On each side of a toy car's control box, an ornamental strut needs a short arm that holds its foot out from the box's corner. The arm sits on an upright cross axle (4.74 mm across, arms 1.8 mm) and must turn with it, so that friction in the box keeps the chosen angle. A snap pin for the strut stands parallel to that axle, 8 mm away; it needs a 4.9 mm hole with a 6 x 0.8 mm counterbore on both faces. There are 8.2 mm between the lugs above and below, and the box's wall is about 4.4 mm from the axle. Only the strut's own weight acts on it in use, and a child takes it apart by hand. 200,000 a year.

Turning with the axle calls for a cross hole at one end, and the strut's pin for a round hole at the other. The arm is therefore a two-hole beam, 8 mm between centres.

At 7.8 mm thick it has 0.2 mm of room on either side between the lugs. Its ends are rounded to a radius of 3.7 mm, so the keyed end clears the wall by 0.7 mm while the arm swings on the open side.

ABS is stiff enough for this load and grips the axle. The cross hole measures 4.68 mm in the middle, 0.06 mm less than the axle, and opens by 0.6° toward both faces. This lets the axle start easily from either side, and lets two cores meet in the middle and draw out. Small pockets between the holes leave a 2 mm web, so the plastic stays evenly thick. Two plain mould plates make the whole shape.

The model, in CadQuery:

```python
"""Axle link."""

from math import radians, sqrt, tan
import cadquery as cq

PITCH = 8
BEAM_W, BEAM_H = 7.4, 7.8
HOLE_D, HOLE_LAND, RECESS_D, RECESS_H = 4.9, 3, 6, 0.8
DRAFT, BORE_DRAFT = 1, 0.6
POCKET_W, POCKET_RING, POCKET_H = 5.2, 7.2, 2.9
SOCKET_D, SOCKET_ARM = 4.68, 1.84  # grips the tips of the cross
CROSS_FILLET = 0.4


def lean(height, angle=DRAFT):
    return height * tan(radians(angle))


def cross(across, arm, z):
    r, h = across / 2, arm / 2
    tip = sqrt(r**2 - h**2)
    root = h + CROSS_FILLET
    mid = root - CROSS_FILLET * sqrt(0.5)
    section = cq.Workplane("XY", origin=(0, 0, z)).moveTo(tip, -h)
    for c, s in [(1, 0), (0, 1), (-1, 0), (0, -1)]:  # one arm per quarter turn
        tip_mid, tip_end, start, middle, end, side = [
            (c * x - s * y, s * x + c * y)
            for x, y in [(r, 0), (tip, h), (root, h), (mid, mid), (h, root), (h, tip)]
        ]
        section = (
            section.threePointArc(tip_mid, tip_end)
            .lineTo(*start)
            .threePointArc(middle, end)
            .lineTo(*side)
        )
    return section.close().val()


def pin_hole():
    """Along z, with a lead-in and a recess for a pin's collar or bead at both ends."""
    floor = BEAM_H / 2 - RECESS_H
    mouth = [(HOLE_D / 2, HOLE_LAND / 2), (HOLE_D / 2 + 0.03, floor), (RECESS_D / 2 - 0.03, floor), (RECESS_D / 2, PITCH / 2)]
    foot = [(r, -z) for r, z in mouth[::-1]]
    return (
        cq.Workplane("XZ")
        .polyline([(0, -PITCH / 2), *foot, *mouth, (0, PITCH / 2)])
        .close()
        .revolve(360, (0, 0, 0), (0, 1, 0))
    )


def axle_hole(half=PITCH / 2):
    """Along z: tightest at z = 0, and opening toward its mouths."""
    wider = 2 * lean(half, BORE_DRAFT)
    sections = [
        cross(SOCKET_D + wider, SOCKET_ARM + wider, -half),
        cross(SOCKET_D, SOCKET_ARM, 0),
        cross(SOCKET_D + wider, SOCKET_ARM + wider, half),
    ]
    return cq.Workplane(obj=cq.Solid.makeLoft(sections, True))


keyed, eye = (0, 0), (PITCH, 0)

# cored out between the holes
rings = (
    cq.Workplane("XY")
    .pushPoints([keyed, eye])
    .circle(POCKET_RING / 2 + lean(PITCH / 2))
    .extrude(PITCH / 2, taper=DRAFT)
)
pocket = (
    cq.Workplane("XY", origin=(PITCH / 2, 0, BEAM_H / 2))
    .rect(PITCH, POCKET_W)
    .extrude(-POCKET_H, taper=DRAFT)
    .cut(rings)
)

result = (
    cq.Workplane("XY", origin=(PITCH / 2, 0, 0))
    .slot2D(PITCH + BEAM_W, BEAM_W)
    .extrude(BEAM_H / 2, both=True, taper=DRAFT)
    .cut(pocket)
    .cut(pocket.mirror("XY"))
    .cut(pin_hole().translate((*eye, 0)))
    .cut(axle_hole())
)
```
